A machine enclosure has a flat roof of 2.5 mm sheet, 2,350 mm wide. A 38 kg mist filter stands on it and would make it sag. Design the stiffening member that runs across underneath; two share the filter equally, so 50 are needed a year.

Use the sheet's underside and the middle of its width as datum. The sheet rests on inward wall flanges that end 1,145 mm either side of the middle; the member must fit between them. Measured from its centreline, the filter's 13 mm screw heads are centred at least 55 mm away on one side, and the edge of the air inlet is at least 57 mm away on the other. Both must stay free.

Light cable holders will be welded to the underside, so it should be flat. The air below carries oil mist. Keep the sag from the filter under 4 mm.

Each member carries half the filter: 19 × 9.81 = 186 N. Depth gives stiffness, and a closed section has flat faces for both the roof weld and the cable holders.

I choose 40 × 40 × 3 mm S235 hollow section, sawn to length. Its second moment is (40⁴ − 34⁴)/12 = 102,000 mm⁴, less 9,000 for the rounded corners: 93,000 mm⁴. With the load taken at mid-span over 2,290 mm, the sag is 186 × 2,290³ / (48 × 210,000 × 93,000) = 2.4 mm.

The tube reaches 20 mm either side of its centreline, well clear of the screw heads and the inlet. At 2,280 mm it stops 5 mm short of each wall flange, so the roof drops on without a fight; the sheet bridges that last gap. It needs no holes: it is welded to the sheet and coated with it.

The part in OpenSCAD (millimetres):

```openscad
// Roof joist. x = 0 is the middle of the sheet's width; z = 0 is the tube's axis, 20 below the sheet's underside.

$fn = 96;

half = 1175;
flange = 30;
joist = 40;
tube_wall = 3;
eps = 1;

module rounded(w, h, radius) {
    offset(r = radius)
        square([w - 2 * radius, h - 2 * radius], center = true);
}

// Rectangular hollow section along x.
module box_tube(w, h, length) {
    rotate([90, 0, 90])
        difference() {
            linear_extrude(length, center = true)
                rounded(w, h, 2 * tube_wall);
            linear_extrude(length + 2 * eps, center = true)
                rounded(w - 2 * tube_wall, h - 2 * tube_wall, tube_wall);
        }
}

box_tube(joist, joist, 2 * (half - flange - 5));
```
